Engine hood for a tracked orchard machine. Datum: its lower front edge; x rearward, z up from the level lower edge.
- It closes on deck walls whose outer faces are 281 mm to each side, and at the rear on a rubber lip at x 956.
- The tanks' straps limit its half width to 325 mm.
- It clears the fuel cap at x 470, z 314.
- The engine steams through a collar 143 mm across, centred at x 785, with its top at z 356. Its water float must stay visible from above. Tensioning the belt moves the engine, collar and all, up to 20 mm forward.
- Two hinge leaves behind the nose each take two M6 screws, 133 and 157 mm from the middle, z 32. It opens forward by 93°.
- Two 50 N magnets at x 875 hold it shut by bonded steel strikes.
- One person lifts it. Sun, rain, chemicals, branches.
- 200 a year, on a simple tool.

A shell nearly a metre long at 200 a year rules out an injection mould. I thermoform it from 8 mm ASA sheet, which keeps its colour and toughness in the sun. Forming stretches the sheet to about 2.6 times its area, so the walls come out about 3 mm thick on average. It weighs about 4 kg, an easy lift for one hand and light enough for two magnets.

Forming shapes it. The lower walls lean in 3° so that it leaves the mould, and edges are rounded to 45 mm so the sheet doesn't thin sharply. Flat panels 3 mm thick would flap, so the top is crowned to a 1,400 mm radius and the sides turn inward above a waist.

It is 568 mm wide at the lower edge, so its inside lines up with the deck walls. The top stands at z 364, just above the steam collar. There it has an opening 170 mm long by 150 mm wide, through which the float shows. It is 3.5 mm wider than the collar on each side, and reaches 20 mm further forward than a square would. Under a 150 mm square, the collar's front would lie 16.5 mm under the hood with the engine 20 mm forward, and steam would strike the ASA, which softens near 100 °C. The longer opening keeps 3.5 mm there too. Four 6.6 mm holes in the nose take the hinge screws.

The lower edge is no handhold: it stands only 3 mm proud of the deck walls, down between the tanks. Without a handle, a hand would go to the opening, where steam can scald it. So a bought nylon pull handle stands lengthwise on the crown, 150 mm to the right of the middle and 75 mm outside the opening. It is reached over the right tank, so the arm doesn't cross the steam. The first pull, against both magnets, is about 120 N. Two M6 screws take it, through 6.6 mm holes at x 800 and 920, with large washers under the crown to spread it over the thin sheet.

The model, in build123d, without the bought handle:

```python
"""Hood, in the machine's coordinates: the brief's datum is at x -830, z 540."""

from functools import cache
from math import cos, hypot, radians, sin, tan
from build123d import *

SIDES = (-1, 1)
REAR = (1, 0, 0)
RIGHT = (0, 1, 0)
UP = (0, 0, 1)
CUT = Mode.SUBTRACT
CLEAR = {3: 3.2, 4: 4.5, 5: 5.5, 6: 6.6, 8: 9, 10: 11, 12: 13.5, 16: 16.5}
HOPPER_X = -45
COVER_T, COVER_Z, COVER_HALF, COVER_TOP, COVER_DRAFT, COVER_EDGE, CROWN_R = 3, 540, 284, 904, 3, 45, 1400
WAIST_Z, TUMBLE, WAIST_R = 715, 24, 200
NOSE_X = -830
SEAM_X = 135
SEAM_W = 12
OPENING = 150
OPENING_R = 15
BELT_TAKE_UP = 20  # tensioning the belt moves the steam collar this far forward
HINGE_Y = 190
HINGE_Z = 570
HINGE_REACH = 35
HINGE_T = 8
HINGE_PLAY = 2
LEAF_SCREWS = (28, 52)
HANDLE_XS, HANDLE_Y = (-30, 90), 150  # screws of the pull handle, beside the steam's opening


def at(point, axis=UP, across=None):
    """The place whose z runs along axis; x runs across, by default along the machine."""
    axis = Vector(axis).normalized()
    across = Vector(across or (RIGHT if abs(axis.X) > 0.7 else REAR))
    return Location(Plane(point, x_dir=across - axis * across.dot(axis), z_dir=axis))


def polar(radius, angle):
    return radius * cos(radians(angle)), radius * sin(radians(angle))


def block(xs, ys, zs, radius=0, mode=Mode.ADD):
    with BuildPart(mode=Mode.PRIVATE) as lump:
        with Locations(tuple(sum(span) / 2 for span in (xs, ys, zs))):
            Box(*(abs(b - a) for a, b in (xs, ys, zs)))
        if radius:
            fillet(lump.edges(), radius)
    add(lump.part, mode=mode)


def rod(diameter, start, axis, length, mode=Mode.ADD):
    with Locations(at(start, axis)):
        Cylinder(diameter / 2, length, align=(Align.CENTER, Align.CENTER, Align.MIN), mode=mode)


def outline(points, plane=Plane.XY):
    """A sketch through points (x, y) or (x, y, corner radius)."""
    corners = [p[:2] for p in points]
    if sum(a[0] * b[1] - a[1] * b[0] for a, b in zip(corners, corners[1:] + corners[:1])) < 0:
        corners.reverse()
    with BuildSketch(plane) as shape:
        Polygon(*corners, align=None)
        for x, y, radius in (p for p in points if len(p) == 3):
            fillet(shape.vertices().sort_by_distance((x, y, 0))[0], radius)
    return shape.sketch


def panel(xs, ys, radius, plane=Plane.XY):
    return outline([(xs[0], ys[0], radius), (xs[1], ys[0], radius), (xs[1], ys[1], radius), (xs[0], ys[1], radius)], plane)


def inset_corners(points, inset):
    """Anticlockwise (x, y) or (x, y, radius) points moved inward, with their radii kept concentric."""
    moved = []
    for a, b, c in zip(points[-1:] + points, points, points[1:] + points[:1]):
        before, after = (Vector(0, 0, 1).cross(Vector(q[:2]) - Vector(p[:2])).normalized() for p, q in ((a, b), (b, c)))
        p = Vector(b[:2]) + (before + after) * (inset / (1 + before.dot(after)))
        moved.append((p.X, p.Y, *(r - inset if before.cross(after).Z > 0 else r + inset for r in b[2:])))
    return moved


def lean(z):
    """How far the hood's walls have leant in at height z."""
    return (z - COVER_Z) * tan(radians(COVER_DRAFT))


SKIRT_Z = COVER_Z - 30  # the formed sheet runs on below the trim line


def cover_body(side_view, inset):
    """A side view crowned across the machine, between the tumbled side walls, with rounded edges."""
    waist, top = COVER_HALF - lean(WAIST_Z), COVER_TOP + 40
    wall = [(COVER_HALF - lean(SKIRT_Z), SKIRT_Z), (waist, WAIST_Z, WAIST_R), (waist - (top - WAIST_Z) * tan(radians(TUMBLE)), top)]
    crown = Axis((0, 0, COVER_TOP - CROWN_R), REAR)
    with BuildPart() as body:
        revolve(outline(inset_corners(side_view, inset), Plane.XZ).rotate(crown, -20), crown, 40)
        extrude(outline(inset_corners(wall + [(-p[0], *p[1:]) for p in wall[::-1]], inset), Plane.YZ), 1000, both=True, mode=Mode.INTERSECT)
        ends = [e for face in body.faces().filter_by(Axis.X) + body.faces().filter_by(Axis.Z) for e in face.edges()]
        walls = [e for face in body.faces() if abs(face.normal_at().Y) > 0.8 for e in face.edges()]
        fillet([e for e in walls if walls.count(e) == 1 and e not in ends], COVER_EDGE - inset)
    return body.part


@cache
def hood_body(inset=0):
    low, brow = SKIRT_Z - 20, COVER_TOP - 48
    return cover_body([(NOSE_X + lean(low), low), (SEAM_X + 40, low), (SEAM_X + 40, COVER_TOP), (-380, COVER_TOP, 1500), (NOSE_X + lean(brow), brow, 90)], inset)


def end_lean(y, z):
    """How far the nose has leant in at that place."""
    return lean(COVER_TOP - CROWN_R + hypot(y, z - COVER_TOP + CROWN_R))


WALL_OUT, WALL_UP = polar(1, COVER_DRAFT)
LEAF_Y = HINGE_Y - (HINGE_T + HINGE_PLAY) / 2
NOSE_Z = HINGE_Z + HINGE_REACH * WALL_UP
NOSE_SCREWS = [(Vector(NOSE_X + end_lean(LEAF_Y - y, NOSE_Z), s * (LEAF_Y - y), NOSE_Z), Vector(-WALL_OUT, 0, WALL_UP)) for s in SIDES for y in LEAF_SCREWS]
HANDLE_OUT = Vector(0, HANDLE_Y, (CROWN_R ** 2 - HANDLE_Y ** 2) ** 0.5).normalized()  # square to the crown
HANDLE_SCREWS = [(Vector(x, 0, COVER_TOP - CROWN_R) + HANDLE_OUT * CROWN_R, HANDLE_OUT) for x in HANDLE_XS]
HOOD_END = SEAM_X - SEAM_W / 2 - 3


def hood_opening():
    return panel((HOPPER_X - OPENING / 2 - BELT_TAKE_UP, HOPPER_X + OPENING / 2), (-OPENING / 2, OPENING / 2), OPENING_R, Plane.XY.offset(COVER_TOP - 20))


with BuildPart() as hood:
    add(hood_body())
    add(hood_body(COVER_T), mode=CUT)
    block((NOSE_X - 10, HOOD_END), (-400, 400), (COVER_Z, 1000), mode=Mode.INTERSECT)
    extrude(hood_opening(), 30, mode=CUT)
    for point, way in NOSE_SCREWS + HANDLE_SCREWS:
        rod(CLEAR[6], point + way * 2, -way, 8, CUT)

result = hood.part
```
